Beyond its fold, a drone's spray boom carries one last nozzle on each side. The piece asked for runs from the hinge to that nozzle. Measure x from its inner end.

- Hinge: a 13.7 mm round plug enters for 30 mm, to be glued. A 3 mm spring pin crosses it upright at x = 17.
- Nozzle: clamped round a 16 mm outside diameter, 12 mm wide, centred at x = 624.
- A rubber plug closes the outer end, made for a 14 mm bore. Folded for transport, the piece may reach no further than x = 720.
- An 8 mm hose is tied on below.
- Hard landing: 4 N m of vertical bending at the inner end.
- It gets knocked against trucks and gateposts, and is always wet with chemicals.
- 40 a year.

The clamp and both plugs settle the section: a round tube of 16 mm with a 14 mm bore. That leaves the alloy and the length.

In landing the worst section is at the pin, whose hole cuts the top and bottom walls. There the tube keeps a section modulus of about 121 mm³, so 4 N m gives 33 N/mm², which any structural aluminium would stand. The knocks decide: 7075-T6 yields at nearly twice the stress of 6061-T6, so a thin tube springs back from more of them. It is anodised against the chemicals.

I saw it to 649 mm. The nozzle's clamp ends at x = 630, which leaves 19 mm of tube for the end plug, well inside the folded limit. One 3.2 mm hole at x = 17, drilled in a jig, takes the pin, and nothing else pierces the tube.

The part in build123d (millimetres):

```python
"""Outer boom."""

from build123d import *

PIN_HOLE = 3.2
BOOM_D = 16
BOOM_WALL = 1
BOOM_END = 1690
KNUCKLE_X = 1022
KNUCKLE_BACK = 19
KNUCKLE_PIN = 36
BOTTOM = (Align.CENTER, Align.CENTER, Align.MIN)
ALONG_X = Rot(0, 90, 0)
BOOM_OUTER_L = BOOM_END - KNUCKLE_X - KNUCKLE_BACK


def tube(outside, inside, length, align=BOTTOM):
    with BuildPart() as piece:
        Cylinder(outside / 2, length, align=align)
        Cylinder(inside / 2, length, align=align, mode=Mode.SUBTRACT)
    return piece.part


start = 0
end = BOOM_OUTER_L
pins = (KNUCKLE_PIN - KNUCKLE_BACK,)

with BuildPart() as boom:
    with Locations(Pos(start, 0) * ALONG_X):
        add(tube(BOOM_D, BOOM_D - 2 * BOOM_WALL, end - start))
    with Locations(*[(x, 0) for x in pins]):
        Hole(PIN_HOLE / 2)

result = boom.part
```
